Six lengthwise members, 900 a year, tie the uprights of a robot's inner frame together. The uprights are 20 mm square, with 260 mm clear between them. One part should serve all three levels. Positions are from the member's middle.

- Bottom pair: lies on the deck, held by vertical M6 screws at ±62 mm. A tank fixing needs an M6 thread from above at 0.
- Middle pair: carries a shelf by horizontal M6 screws at ±62 mm.
- Top pair: sits under the roof plate. M6 studs come down at ±62 mm and end 28 mm below the plate; their nuts are 7 mm high.

If somebody pushes at the top of the robot, one bottom member is pulled up with about 150 N at each upright. Spilt disinfectant is possible.

The top pair sets the height: 28 mm of stud less a 7 mm nut leaves 21 mm at most. Tube of 20 × 20 × 1.5 mm fits and is flush with the uprights for welding.

Three cross holes at −62, 0 and +62 mm cover every level. Turned one way they stand upright for deck screws and studs; turned a quarter they lie level for the shelf. Each is 12.1 mm and takes a 12 mm sleeve, plain or threaded, so that no screw squeezes the thin walls. Where the middle hole isn't needed, it stays open as a vent. With these holes alone the bottom pair has no vent: sleeves fill all three and the uprights close both ends, so hot air can blow through the last weld, and rinse water that gets in there can spoil the coat. So a 4 mm vent hole goes through the middle of one wall without cross holes, 31 mm from the member's middle. On the bottom pair this hole faces outward and is plugged after coating, to keep disinfectant out; on the middle pair it faces down.

The bottom pair is loaded most. 150 N at the upright's centre, 78 mm from the screw, gives 11.7 N m. With the hole in the upper and lower walls the section modulus is about 285 mm³, so the stress is 41 MPa. The vent hole lies at half height, where bending hardly stresses the wall.

S235 tube is sawn to 260 mm, drilled, and powder coated once the frame is welded.

The part in build123d (millimetres):

```python
"""Rail. It stands along z with its lower end at z = 0, so the member's middle lies at z = 130; the cross holes run along x."""

from build123d import *

HEAVY = 3  # heavy sheet; sets the depth of holes only where none is given
SECTION, SECTION_WALL = 20, 1.5
SLEEVE_HOLE = 12.1
VENT_HOLE = 4
POST_STEP = 280
RAIL_BOLTS = 124
RAIL_L = POST_STEP - SECTION


def holes(plane, points, d, depth=None):
    """Holes through the sheet at the plane, or of this depth under it."""
    with BuildSketch(plane) as sketch:
        with Locations(*points):
            Circle(d / 2)
    extrude(sketch.sketch, amount=depth or 2 * HEAVY, dir=-plane.z_dir, both=not depth, mode=Mode.SUBTRACT)


def box_tube(length):
    with BuildSketch() as wall:
        RectangleRounded(SECTION, SECTION, SECTION_WALL + 1)
        RectangleRounded(SECTION - 2 * SECTION_WALL, SECTION - 2 * SECTION_WALL, 1, mode=Mode.SUBTRACT)
    extrude(wall.sketch, amount=length)


with BuildPart() as rail:
    box_tube(RAIL_L)
    holes(Plane.YZ.offset(SECTION / 2), [(0, (RAIL_L + s * RAIL_BOLTS) / 2) for s in (-1, 0, 1)], SLEEVE_HOLE, SECTION)  # the middle hole takes the tank strap's sleeve, or stays open as a vent
    holes(Plane.XZ.offset(SECTION / 2), [(0, (RAIL_L + RAIL_BOLTS / 2) / 2)], VENT_HOLE)  # vents the bottom pair, whose cross holes are all filled; there it faces outward, and is plugged after coating

result = rail.part
```
